A tank stands in a bay of the drone's frame and must not rattle or rub against the metal. Design what fills the gap at each end of the bay.

Measure from the centre of the aircraft, at the height of the frame's mid-plane. The bay's end wall is flat and 60 mm high, from x = 96 to x = 172, but for the button head of an M4 screw at x = 165, at mid-height, 7.6 mm across and 2.2 mm high. Above and below the wall, up to x = 140, the edges of the frame's decks stand out 2.6 mm from it toward the tank. The tank's end face is parallel to it, 4.1 mm away, and flat from x = 110 to x = 199. The tank is lowered in from above and comes out again for cleaning, so whatever you design stays on the wall.

A full tank holds 8 kg. Hard braking at 0.3 g pushes it endways with 24 N. Expect spray mist and rinsing. Quantity: 2,000 a year.

The gap is small and varies with the tank, so it needs something soft that is always pressed. I use 6 mm closed-cell EPDM foam, which hardly takes up spray or rinse water, in a soft grade that needs about 25 kPa to squeeze it by a quarter. In the 4.1 mm gap it is squeezed by about a third, which keeps it in touch when the tank shrinks or moves.

A pad of 50 × 40 mm spreads the 24 N over 2,000 mm², only 12 kPa. That squeezes the foam by about 0.7 mm more, and the deck edges are 1.5 mm from the tank, so it doesn't reach them. With its middle at x = 135 it runs from 110 to 160, on the flat of both faces and 1.2 mm short of the screw head, and its 40 mm height stays 10 mm inside the wall's edges.

It is cut from sheet with a steel-rule die. The 5 mm corner radii leave no sharp corner for the sliding tank to catch and peel. One face is glued to the wall.

The model, in CadQuery:

```python
"""Bay pad, drawn free. The origin is the middle of its glued face, at x = 135 on the bay's end wall and at mid-height; x runs along the wall, y is vertical and z points to the tank."""

import cadquery as cq

BAY_PAD = (50, 40, 6)

size = BAY_PAD

result = (
    cq.Workplane("XY")
    .box(*size, centered=(True, True, False))
    .edges("|Z")
    .fillet(5)
)
```
